This plate closes the left end of a brush head, and the brush is pulled out through it. 300 a year.

Datum: the brush axis, measured aft and up. The brush is 150 mm across; the glass is 58 mm below.
- The rail is 30 mm square, centred 38 aft and 88.5 up. Its end takes M8 in the middle and M5 in four ports, 11.6 mm either way from it.
- The hood's inside is 127.8 mm ahead, with a 1.5 mm strip on it. Its underside is 42.8 up as far back as 103 ahead, then climbs to 103.5 up at 73 ahead.
- A block inside the hood has M4 threads 118.3 ahead, 13 and 24 up.
- A removable bearing door has three M5 screws at radius 86, at 22, 110 and 175 degrees from aft, turning upward. Nobody can reach behind the plate.

A jammed brush pushes this end along the glass with 90 N. Constant spray.

The brush must pass, so the plate is an arch of 77 mm radius, open below, with 2 mm to spare round the bristles. I laser-cut it from 5 mm 6061-T6 and powder-coat it.

The arch decides how the rail is fixed. The two upper M5 ports come too near the plate's top edge, and the lower front one would leave 1.6 mm of metal to the arch. So one M8 in the rail's core clamps the plate, and one M5 in the lower rear port stops it turning. A jam makes 90 N x 88.5 mm = 8 N m; over the 16.4 mm between the screws that is about 490 N, light for M5 even without friction.

The door's screws go into clinch nuts in 6.4 mm holes, as nobody can hold a nut behind. The outline follows the hood with 1 mm of gap, and about 1.5 mm along its slope.

The part in CadQuery (millimetres):

```python
"""Left end plate. An arch through which the brush is drawn out."""

from math import cos, radians, sin
import cadquery as cq

CLEAR = {3: 3.4, 4: 4.5, 5: 5.5, 6: 6.6, 8: 9.0}
CLINCH_HOLE = {4: 5.4, 5: 6.4}
SKIN = 1.2  # thickness of the hood's sheet
SERIES_30 = (30, 8.2, 2.2, 16.5, 5.3, 6, 6.8, 2)
CORNER_PORT = 11.6  # the stock 30 x 30 profile has four ports for M5, 23.2 apart
BRUSH_D = 150
HEAD_RAIL_U = 38
HEAD_RAIL_V = 88.5
HEAD_CELL = SERIES_30[0]
LEFT_END_SCREWS = [(8, HEAD_RAIL_U, HEAD_RAIL_V), (5, HEAD_RAIL_U + CORNER_PORT, HEAD_RAIL_V - CORNER_PORT)]
END_PLATE, END_PLATE_GAP, END_PLATE_LOW = 5, 1, -22
ARCH_R = BRUSH_D / 2 + 2
DOOR_SCREW_R = 86
DOOR_ANGLES = (22, 110, 175)
HOOD_FRONT = -129
HOOD_LEDGE = 44
HOOD_KNEE = -103
HOOD_CREASE = -73
HOOD_TOP = HEAD_RAIL_V + HEAD_CELL / 2 + SKIN
HOLDER = 1.5
HOOD_BLOCK, HOOD_BLOCK_LOW, HOOD_BLOCK_SCREWS = (20, 16, 32), -2, (13, 24)
HOOD_BLOCK_U = HOOD_FRONT + SKIN + HOLDER + HOOD_BLOCK[1] / 2
CASE_R = 29


def polar(radius, angle):
    return radius * cos(radians(angle)), radius * sin(radians(angle))


END_PLATE_INSET = SKIN + END_PLATE_GAP
END_PLATE_TOP = HOOD_TOP - END_PLATE_INSET
DOOR_SCREWS = [polar(DOOR_SCREW_R, angle) for angle in DOOR_ANGLES]


def end_plate(rear, holes):
    """Follows the hood from the foot of its block to its top, and goes on round these corners."""
    front, ledge = HOOD_FRONT + END_PLATE_INSET + HOLDER, HOOD_LEDGE - END_PLATE_INSET
    plate = (
        cq.Workplane("XY")
        .polyline([(-CASE_R, END_PLATE_LOW), (front, HOOD_BLOCK_LOW), (front, ledge), (HOOD_KNEE + 1.5, ledge), (HOOD_CREASE + 1.5, END_PLATE_TOP), *rear])
        .close()
        .extrude(END_PLATE)
        .edges("|Z")
        .fillet(4)
    )
    for u, v, d in holes + [(HOOD_BLOCK_U, v, CLEAR[4]) for v in HOOD_BLOCK_SCREWS]:
        plate = plate.cut(cq.Workplane("XY").moveTo(u, v).circle(d / 2).extrude(END_PLATE))
    return plate


back = DOOR_SCREW_R + 10
holes = [(0, 0, 2 * ARCH_R)] + [(u, v, CLEAR[size]) for size, u, v in LEFT_END_SCREWS] + [(u, v, CLINCH_HOLE[5]) for u, v in DOOR_SCREWS]

result = end_plate([(HEAD_RAIL_U + HEAD_CELL / 2 + 4, END_PLATE_TOP), (back, HOOD_LEDGE), (back, 12), (CASE_R, END_PLATE_LOW)], holes)
```
